- Joins an air muscle's port plug to its anchor, carries the full pull and lets the air through.
- Datum: the plug's face. The plug is acetal, with an M8 thread 19 mm deep.
- The anchor is aluminium, with an M8 thread 11 mm deep and a face at least 15.6 mm wide.
- Both faces have a seat 11.2 mm across and 1.15 mm deep round the thread, for an 8 x 1.5 O-ring.
- Pull up to 1,227 N; air at 3.5 bar. The hose fitting upstream has a 2.5 mm bore.
- It must be tightened into the plug before the anchor goes on.
- 24 a year.

One turned piece does all three jobs: an M8 stud at each end, a collar between them and a 3 mm bore, which is wider than the fitting's, so it isn't the bottleneck.

The collar is 14 mm across and 3 mm thick. It covers both O-ring seats and squeezes each ring from 1.5 to 1.15 mm, or 23%. Beside it the threads are relieved to 6.3 mm for 2 mm, so that it beds flat on both faces.

The end in the plug is 18 mm long because acetal threads are weak; 10 mm is enough in the aluminium anchor. A 4 mm hexagon socket in that outer end takes the key.

Aluminium 6061 is strong enough. The relieved neck sees 1,227 N / 24 mm² = 51 MPa. Even if the whole pull reached the socket, the section there would see 1,227 / 19 = 65 MPa.

CAD program (FreeCAD, mm):

```python
"""Short stem."""

import math

import FreeCAD as App
import Part
from FreeCAD import Vector

STEM_D = 14
SHORT_STEM = 3
AIR_BORE = 3
STEM_KEY, STEM_KEY_DEPTH = 4, 5  # a hexagon socket in the stem's outer end
STEM_THREAD, PLUG_THREAD = 10, 18  # M8, in aluminium and in the acetal plugs
STEM_RELIEF = (6.3, 2)


def disc(d, z0, z1):
    return Part.makeCylinder(d / 2, z1 - z0, Vector(0, 0, z0))


def hexagon(flats, z0, z1):
    r = flats / 2 / math.cos(math.radians(30))
    points = [
        Vector(r * math.cos(math.radians(60 * i)), r * math.sin(math.radians(60 * i)), z0)
        for i in range(6)
    ]
    face = Part.Face(Part.makePolygon(points + [points[0]]))
    return face.extrude(Vector(0, 0, z1 - z0))


def ends(part):
    """The outer edges of a turned piece's two ends."""
    box = part.BoundBox
    return [
        e for e in part.Edges
        if min(abs(e.CenterOfMass.z - box.ZMin), abs(e.CenterOfMass.z - box.ZMax)) < 0.01
    ]


collar = SHORT_STEM

(relief_d, relief), top = STEM_RELIEF, collar + STEM_THREAD
part = disc(8, -PLUG_THREAD, -relief).multiFuse([
    disc(relief_d, -relief, collar + relief),
    disc(STEM_D, 0, collar),
    disc(8, collar + relief, top),
]).removeSplitter()
part = part.makeChamfer(0.8, ends(part))
part = part.cut(disc(AIR_BORE, -PLUG_THREAD - 1, top + 1))
part = part.cut(disc(STEM_KEY + 0.1, top - STEM_KEY_DEPTH - 1, top))
part = part.cut(hexagon(STEM_KEY, top - STEM_KEY_DEPTH, top))

result = part.removeSplitter()
Part.show(result)
```
